A rover's 10 × 4.00-4 tubeless tyre needs a rim that leaves room inside for the wheel's drive. Datum: the outer face of the drive flange, outboard positive.

- Tyre: bead seat 101.6 mm across and 88 wide, from −81 to +7, with a 126 mm flange at the inboard end.
- A separate ring holds the outer bead. It seats at +7 on six M5 screws on a 90 mm circle and is centred on 72 mm.
- Drive flange: 70 mm across, 6 thick, with a 32 mm spigot 7 long and six M6 threads on a 58 mm circle.
- Drive housing, standing still: 87 mm across up to −70, then 60 mm up to −17. Foot bolts end at −92.
- Valve: M5 screw-in, 6 mm of thread, at 43.5 mm radius between two ring screws. Its 8 mm hexagon needs a socket spanner.
- Up to 560 N on the wheel at a kerb, 25 N m; stones and water. Four a year.

A stiff balloon tyre won't climb over two fixed flanges by hand, so only the inboard flange is part of the rim. Four a year are turned from 6061 bar, bead seat first. A casting would need a pattern and the same turning.

The barrel is 2.5 mm thick and 96.6 mm inside, which leaves 4.8 mm round the drive housing. A 12 mm web bolts to the drive flange and is centred by its spigot. It stands 5 mm past the bead seat as a 72 mm boss, and that centres the outer ring.

The outer end is left solid, for M5 threads 14 deep and for the valve. The valve sits in a well 12 mm wide and 9 deep, wide enough for its spanner. A 2.5 mm hole runs from the bead seat into the bottom of the valve's tapped hole and lets the air through.

The part in FreeCAD (millimetres):

```python
"""Rim. z points outboard from the inner face of the rover's leg; the brief's datum, the drive flange's outer face, is at z = 130."""

import FreeCAD as App
import Part
from FreeCAD import Vector

TRACK = 870
BEAM = 30
BEAM_X = 357
LEG_X = BEAM_X - BEAM / 2
FLANGE_D = 70
FLANGE_FACE = 130
SPIGOT_D = 32
WHEEL_PCD, WHEEL_SCREWS, WEB_T = 58, 6, 12
WHEEL_MID = TRACK / 2 - LEG_X
SEAT_D, SEAT_W, RIM_D, RIM_T = 101.6, 88, 126, 4  # bead seat of a 4 inch rim
RIM_END, DISC_D, RING_PCD, RING_SCREWS = WHEEL_MID + SEAT_W / 2, 72, 90, 6
VALVE_ANGLE, VALVE_R, VALVE_SINK, VALVE_CLEAR = 60, 43.5, 9, 12  # the well takes the valve's socket spanner
AIR_AT = RIM_END - VALVE_SINK - 8
PITCH = {3: 0.5, 4: 0.7, 5: 0.8, 6: 1, 8: 1.25, 12: 1.5, 16: 1.5}
TAP_DRILL = {3: 2.5, 4: 3.3, 5: 4.2, 6: 5, 8: 6.8, 12: 10.5}
CLEAR = {3: 3.4, 4: 4.5, 5: 5.5, 6: 6.6, 8: 9}


def half_section(*corners):
    """Half the section of a round piece on XZ. A corner is (r, z), or (r, z, chamfer)."""
    points = [Vector(c[0], 0, c[1]) for c in corners]
    outline = []
    for i, corner in enumerate(corners):
        point = points[i]
        if len(corner) == 3:
            for neighbour in (points[i - 1], points[(i + 1) % len(points)]):
                outline.append(point + (neighbour - point).normalize() * corner[2])
        else:
            outline.append(point)
    return Part.Face(Part.makePolygon(outline + [outline[0]]))


def drill_depth(size, depth):
    """How deep the tap drill's full diameter goes under a blind thread."""
    return depth + 3 * PITCH[size]


def tapped(size, depth):
    """The room of a blind tapped hole, from z = 0 downward."""
    r, bottom = TAP_DRILL[size] / 2, drill_depth(size, depth)
    section = half_section((0, 0), (0, -bottom - 0.6 * r), (r, -bottom), (r, -depth), (size / 2, -depth), (size / 2, 0))
    return section.revolve(Vector(0, 0, 0), Vector(0, 0, 1), 360)


def polar(angle, r, z):
    """The place at radius r and height z, turned about the z axis."""
    turn = App.Placement(Vector(0, 0, 0), App.Rotation(Vector(0, 0, 1), angle))
    return turn * App.Placement(Vector(r, 0, z), App.Rotation())


def circle_of(diameter, count, start=0, z=0):
    """Places on a bolt circle."""
    return [polar(start + 360 * k / count, diameter / 2, z) for k in range(count)]


RING_THREAD = 14
AIR_D, VALVE_THREAD = 2.5, 7.5
VALVE_PLACE = polar(VALVE_ANGLE, VALVE_R, RIM_END - VALVE_SINK)
AIR_PLACE = polar(VALVE_ANGLE, VALVE_R, AIR_AT) * App.Placement(Vector(0, 0, 0), App.Rotation(Vector(0, 1, 0), 90))

start, face = WHEEL_MID - SEAT_W / 2, FLANGE_FACE + WEB_T
bore, thick, step = SEAT_D / 2 - 2.5, VALVE_R - 4, FLANGE_D / 2 + 0.5
section = half_section((bore, start - RIM_T, 1), (RIM_D / 2, start - RIM_T, 1), (RIM_D / 2, start, 1), (SEAT_D / 2, start), (SEAT_D / 2, RIM_END, 1), (DISC_D / 2, RIM_END),
                       (DISC_D / 2, face, 0.5), (SPIGOT_D / 2, face, 1), (SPIGOT_D / 2, FLANGE_FACE, 0.5), (step, FLANGE_FACE), (step, FLANGE_FACE - 4, 0.5),
                       (thick, FLANGE_FACE - 4), (thick, AIR_AT - 3), (bore, AIR_AT - 8))
part = section.revolve(Vector(0, 0, 0), Vector(0, 0, 1), 360)

screw_hole = Part.makeCylinder(CLEAR[6] / 2, WEB_T)
for place in circle_of(WHEEL_PCD, WHEEL_SCREWS, z=FLANGE_FACE):
    part = part.cut(screw_hole.transformed(place.toMatrix()))

ring_hole = tapped(5, RING_THREAD)
for place in circle_of(RING_PCD, RING_SCREWS, 30, RIM_END):
    part = part.cut(ring_hole.transformed(place.toMatrix()))

# the valve's well and thread, and the air's way into the tyre
well = Part.makeCylinder(VALVE_CLEAR / 2, VALVE_SINK)
part = part.cut(well.transformed(VALVE_PLACE.toMatrix()))
part = part.cut(tapped(5, VALVE_THREAD).transformed(VALVE_PLACE.toMatrix()))
air = Part.makeCylinder(AIR_D / 2, SEAT_D / 2 - VALVE_R + 1)  # 1 mm past the bead seat
part = part.cut(air.transformed(AIR_PLACE.toMatrix()))

result = part
Part.show(result)
```
